Belt wheel at a robot's wrist joint, 400 a year for 200 robots. Datum: the face that the wheel's hub bears on, z outward.

- Shaft: Ø20, ending at z = 37, with a 6 × 6 × 28 key and an M6 end thread for a 24 mm washer.
- In one of its two places the bearing face lies 6 mm deep in a collar of Ø62. A circlip in there leaves Ø36 free. The hub must press on the bearing's inner ring, 25 mm bore, through it.
- Belt: HTD 8M, 20 mm wide, at z = 9.5 to 29.5, from a 22-tooth motor pulley that guides the belt's inner edge only.
- Reduction 1.5 to 1; 43 N m at peak on this shaft, reversing.
- Surrounding pocket Ø198; cover at z = 49 over the shaft and at z = 42 over part of the rim, which must also clear the screw's head.

A reduction of 1.5 from 22 teeth asks for 33, so the toothed face is 82.7 mm across. It is turned from C45 bar, grooved on a mill and broached for the key.

The awkward place is the sunken bearing. A Ø30 hub, 8 mm long, passes the circlip with 3 mm all round and clamps the inner ring. The toothed face then begins at z = 8, 2 mm clear of the collar.

The face is 22 mm wide. A Ø92 rim stands on its outer side, at z = 30 to 33, because the motor pulley guards only the inner edge. The belt keeps 0.5 mm to it.

The rim is a separate ring, also turned from C45. A solid rim would close the grooves' ends: the cutter is 7.5 mm across at the teeth's tips and would have to stop short, so the belt's last 3 mm would ride on its round run-outs. The ring's seat is Ø74, 0.7 mm below the grooves' bottoms, and the cutter passes over it. After grooving the ring is pressed on, its H7 bore on an s6 seat, and the seat's edge is staked over it at three places, because the belt pushes it outward. The program draws wheel and ring as fitted, in one body.

A Ø38 boss carries the wheel on to z = 38, 1 mm past the shaft's end, so the washer presses on the wheel. With a 3 mm washer and a 6 mm screw head the stack ends at z = 47, under the cover.

The part in CadQuery (millimetres):

```python
"""Driven pulley. The face that its hub bears on, the brief's z = 0, lies at z = 149 here."""

import math
import cadquery as cq


def polar(radius, angle, centre=(0, 0)):
    return centre[0] + radius * math.cos(math.radians(angle)), centre[1] + radius * math.sin(math.radians(angle))


KEY20 = {"shaft": 20, "width": 6, "hub": 2.8}


def hub_keyway(key, start, end):
    reach = key["shaft"] / 2 + key["hub"]
    return cq.Workplane("XY", origin=(0, 0, start)).center(reach / 2, 0).rect(reach, key["width"]).extrude(end - start)


PULLEY_Y = 149
SHAFT_END = 186
BELT_PITCH, BELT_LINE, BELT_Y, BELT_WIDTH = 8, 0.69, 158.5, 20
DRIVEN_TEETH = 33


def pulley_radius(teeth):
    return round(teeth * BELT_PITCH / (2 * math.pi) - BELT_LINE, 2)


def of_revolution(outside, inside):
    """Revolves a profile of (radius, height) corners; its seam lies at the back."""
    return cq.Workplane("YZ").polyline([*outside, *inside[::-1]]).close().revolve(360, (0, 0, 0), (0, 1, 0))


def chamfered(steps, edge=0.5, bore=False):
    """Corners of a row of (diameter, from, to) steps, with every outer edge broken."""
    way, corners = -1 if bore else 1, []
    for k, (d, start, end) in enumerate(steps):
        for z, other, sign in ((start, steps[k - 1] if k else None, 1), (end, steps[k + 1] if k + 1 < len(steps) else None, -1)):
            sharp = other is None or way * (d - other[0]) > 2 * edge
            corners += [(d / 2 - way * edge, z), (d / 2, z + sign * edge)][::sign] if sharp else [(d / 2, z)]
    return corners


PULLEY_END = 182
DRIVEN_WASHER = SHAFT_END + 1
DRIVEN_FACE = (BELT_Y - 1.5, BELT_Y + BELT_WIDTH + 0.5)
RIM_D, RIM_SEAT = 92, 74  # the rim is a ring, pressed on (H7 on s6) and staked after grooving; its seat lies below the grooves' bottoms, so the cutter passes over it
DRIVEN_PROFILE = (chamfered([(30, PULLEY_Y, DRIVEN_FACE[0]), (2 * pulley_radius(DRIVEN_TEETH), *DRIVEN_FACE), (RIM_SEAT, DRIVEN_FACE[1], PULLEY_END), (38, PULLEY_END, DRIVEN_WASHER)]),
                  chamfered([(KEY20["shaft"], PULLEY_Y, DRIVEN_WASHER)], bore=True))
# The ring's bore is also broken at its inner end, which isn't drawn: it would leave a closed hollow in the fitted part.
RIM_PROFILE = (chamfered([(RIM_D, DRIVEN_FACE[1], PULLEY_END)]),
               [(RIM_SEAT / 2, DRIVEN_FACE[1]), *chamfered([(RIM_SEAT, DRIVEN_FACE[1], PULLEY_END)], bore=True)[2:]])
GROOVES = {DRIVEN_TEETH: (3.6, 2.63, 7, 1.02)}  # deep, root, flare, tip


def belt_grooves(teeth, start, end):
    (deep, root, flare, tip), rim = GROOVES[teeth], pulley_radius(teeth)
    centre, tilt = (rim - deep + root, 0), math.radians(flare)

    # Half a groove on the +x axis: its bottom, both ends of its flank, and where its tip runs into the rim
    foot = polar(root + tip, flare + 90, centre)
    aside = foot[1] * math.cos(tilt) - foot[0] * math.sin(tilt)
    along = foot[0] * math.cos(tilt) + foot[1] * math.sin(tilt)
    corner = polar(math.sqrt((rim - tip) ** 2 - aside ** 2) - along, flare, foot)
    lean = math.degrees(math.atan2(corner[1], corner[0]))
    bottom, low = (rim - deep, 0), polar(root, flare + 90, centre)
    high, land = polar(tip, flare - 90, corner), polar(rim, lean)
    bend = polar(tip, (flare - 90 + lean) / 2, corner)
    outer = polar(1.05 * rim, lean)

    def mirrored(spot):
        return spot[0], -spot[1]

    groove = (
        cq.Workplane("XY", origin=(0, 0, start))
        .moveTo(*mirrored(low))
        .threePointArc(bottom, low)
        .lineTo(*high)
        .threePointArc(bend, land)
        .lineTo(*outer)
        .lineTo(*mirrored(outer))
        .lineTo(*mirrored(land))
        .threePointArc(mirrored(bend), mirrored(high))
        .close()
        .extrude(end - start)
        .val()
    )
    return cq.Workplane("XY").polarArray(0, 0, 360, teeth).eachpoint(lambda loc: groove.moved(loc))


pulley = (
    of_revolution(*DRIVEN_PROFILE)
    .cut(belt_grooves(DRIVEN_TEETH, *DRIVEN_FACE))
    .union(of_revolution(*RIM_PROFILE))  # the ring, pressed on after grooving
    .cut(hub_keyway(KEY20, PULLEY_Y, DRIVEN_WASHER))
)

result = pulley
```
